This lid closes a rover's electronics tub and carries the deck. A suspension bar swings between the two. Datum: x rearward from the suspension axle, y from the middle, z up from the lid's underside.

- Shell below: x −137.6 to 16, y ±91.5, front corners R35; its front slopes on to x −141, R36, at z 4. Behind x −62, frame plates stand at y ±86.
- Tub gasket: loop 84 x 168, from x −71 to 13.5. Inside it, an O-ring 4.5 x 1.5 in the top of a tub post seals round each of six deck screws, against the lid's underside.
- Deck underside: z 17. M4 screws pass through at (−117, ±72), (−47, ±70), (6, ±76), (7, ±24); two more end in the lid at (−130, ±30).
- Bar: underside z 5, 24 wide, tapering to 15 at y ±114; swings 5.5° each way at x −91. Its pin has an 18 shoulder and, below the lid, a flange with four M3 on a 28 circle. Push: 160 N.
- Heat post, 24, at x −46.5; its head rests at z 9, its O-ring seals at z 4.
- Sockets: 16 at (−6, −54), 6.35 at (−6, 54), sealed from below.
- Rain falls through the deck. 200 a year.

The lid must seal below, carry above and leave the bar free. It is printed in ASA with its underside on the bed, so the gasket and both sockets meet one flat face.

The floor is 4 thick. Walls of 3 (2.7 beside the frame plates) and posts of 9.6 rise to z 17 and take the deck's screws straight down. A channel from x −112 to −68 is open at both sides. At full swing the bar's edge is 17.2 from the pivot line at the body's side, which leaves 3.8 in front.

Four countersunk holes let the pin's flange pull up from below, so it spreads the push over the floor. A 30 boss carries the heat post's head at z 9, and its bore opens in a cone that leads the O-ring in. Behind the channel, a notch 8 wide in the rear wall lets the rain out. Between the frame plates the lid has 0.3 of play on each side.

The part in FreeCAD (millimetres):

```python
"""Lid. Seals the box, carries the deck on posts and leaves a channel for the differential bar.
Drawn where it stands in the rover: z counts from the ground, and the lid's underside lies at z = 181."""

import math
import FreeCAD as App
import Part
from FreeCAD import Vector

BALL_X = -11
LINK_L = 80
BAR_X = BALL_X - LINK_L
CLEAR = {2: 2.4, 2.5: 2.7, 3: 3.4, 4: 4.5, 5: 5.5}
INSERT_L = {2: 4, 2.5: 5, 3: 5, 4: 6}
COUNTERSINK = 6.8  # ISO 10642 M3
BUSH_FLANGE = 18
FOOT_R = 14
NOSE_X = -141
HALF = 91.5
FRONT_R = 36
BELLY = 108
DECK_Z = 198
BAND_Z, CHIN_X, CHIN_R = 185, -75, 18  # the nose slopes back below its band
BOX_TOP = 181
LID_TOP = 185
WALL = 3
SHELF_X = 16
CHANNEL = (-112, -68)  # the bar's slot
PLATE_IN = 86
PLATE_EDGE = ((-62, 197), (-62, 186), (-24, 160), (-21, 137), (-12, 128), (8, BELLY))  # the side plate's front edge
HEAT_D = 24
HEAT_HEAD = 28
HEAT_SEAT = 190
SIDE_GAP = 0.3
GRID_X = 15
FRONT_COLUMNS = (-54, -39, -24, -9)
FITTING_X = -6
FITTING_Y = 54
SMA_D = 6.35
USB_D = 16
HEAT_X = FRONT_COLUMNS[0] + GRID_X / 2  # over the processor


def both(*spots):
    """Each spot on the left, then on the right."""
    return [(x, side * y) for x, y in spots for side in (-1, 1)]


NOSE_POSTS, BOX_POSTS, TONGUE_POSTS = both((-117, 72)), both((-47, 70), (6, 76)), both((7, 24))
LID_POSTS = both((-130, 30))


def polar(r, angle):
    return r * math.cos(math.radians(angle)), r * math.sin(math.radians(angle))


def slab(x, y, z):
    """A box between two values on each axis."""
    size = [abs(b - a) for a, b in (x, y, z)]
    return Part.makeBox(*size, Vector(min(x), min(y), min(z)))


def boss(x, y, z, d, length):
    return Part.makeCylinder(d / 2, length, Vector(x, y, z))


FOOT_HOLES = [polar(FOOT_R, 45 + 90 * k) for k in range(4)]


def nose(z):
    """The nose's front x and corner radius at a height."""
    share = (z - BELLY) / (BAND_Z - BELLY)
    return CHIN_X + (NOSE_X - CHIN_X) * share, CHIN_R + (FRONT_R - CHIN_R) * share


def nose_plan(z, inset=0.0):
    """The nose's outline at a height, closed where its round corners end."""
    x, r = nose(z)
    x, r, y = x + inset, r - inset, HALF - inset
    back = x + r
    k = r * math.sqrt(0.5)
    a, b = Vector(back, -y, z), Vector(x, r - y, z)
    c, d = Vector(x, y - r, z), Vector(back, y, z)
    return Part.Wire([
        Part.Arc(a, Vector(back - k, r - y - k, z), b).toShape(),
        Part.LineSegment(b, c).toShape(),
        Part.Arc(c, Vector(back - k, y - r + k, z), d).toShape(),
        Part.LineSegment(d, a).toShape(),
    ])


shank = DECK_Z - BOX_TOP

# nose: sloping chin and upright band
chin = Part.makeLoft([nose_plan(BOX_TOP), nose_plan(BAND_Z)], True, True)
band = Part.Face(nose_plan(BAND_Z)).extrude(Vector(0, 0, DECK_Z - BAND_Z))

# straight body behind the nose's corners
chin_x, chin_r = nose(BOX_TOP)
side_view = [
    (chin_x + chin_r, BOX_TOP),
    (SHELF_X, BOX_TOP),
    (SHELF_X, DECK_Z),
    (NOSE_X + FRONT_R, DECK_Z),
    (NOSE_X + FRONT_R, BAND_Z),
]
points = [Vector(x, -HALF, z) for x, z in side_view]
body = Part.Face(Part.makePolygon(points + points[:1])).extrude(Vector(0, 2 * HALF, 0))
lid = body.multiFuse([chin, band]).removeSplitter()

lid = lid.cut(Part.Face(nose_plan(LID_TOP, WALL)).extrude(Vector(0, 0, shank)))
lid = lid.cut(slab((CHANNEL[1] + WALL, SHELF_X - WALL), (WALL - PLATE_IN, PLATE_IN - WALL), (LID_TOP, DECK_Z)))
lid = lid.cut(slab(CHANNEL, (-HALF, HALF), (LID_TOP, DECK_Z)))
for side in (-1, 1):
    lid = lid.cut(slab((PLATE_EDGE[0][0] - 1, SHELF_X), (side * (PLATE_IN - SIDE_GAP), side * HALF), (BOX_TOP, DECK_Z)))  # play between the side plates
lid = lid.removeSplitter()

posts = [boss(x, y, LID_TOP, 9.6, DECK_Z - LID_TOP) for x, y in NOSE_POSTS + BOX_POSTS + TONGUE_POSTS + LID_POSTS]
posts.append(boss(HEAT_X, 0, LID_TOP, HEAT_HEAD + 2, HEAT_SEAT - LID_TOP))
lid = lid.multiFuse(posts).removeSplitter()

for x, y in NOSE_POSTS + BOX_POSTS + TONGUE_POSTS:
    lid = lid.cut(boss(x, y, BOX_TOP, CLEAR[4], shank))
lid = lid.cut(slab((SHELF_X - WALL, SHELF_X), (-4, 4), (LID_TOP, DECK_Z)))  # drains what falls through the deck
for x, y in LID_POSTS:
    depth = INSERT_L[4] + 1
    lid = lid.cut(boss(x, y, DECK_Z - depth, 4 + 1, depth))
for side, d in ((-1, USB_D), (1, SMA_D)):  # both sockets go in from below and seal on the smooth underside; their nuts lie free on top
    lid = lid.cut(boss(FITTING_X, side * FITTING_Y, BOX_TOP, d + 0.2, shank))
lid = lid.cut(boss(HEAT_X, 0, BOX_TOP, HEAT_D + 0.2, shank))
lid = lid.cut(Part.makeCone(HEAT_D / 2 + 0.1, HEAT_D / 2 + 0.8, 1.5, Vector(HEAT_X, 0, HEAT_SEAT - 1.5)))
lid = lid.cut(boss(BAR_X, 0, BOX_TOP, BUSH_FLANGE + 0.4, shank))
sink = (COUNTERSINK - CLEAR[3]) / 2  # 90 degree countersink
for x, y in FOOT_HOLES:
    lid = lid.cut(boss(BAR_X + x, y, BOX_TOP, CLEAR[3], LID_TOP - BOX_TOP))
    lid = lid.cut(Part.makeCone(CLEAR[3] / 2, COUNTERSINK / 2, sink, Vector(BAR_X + x, y, LID_TOP - sink)))

result = lid.removeSplitter()
Part.show(result)
```
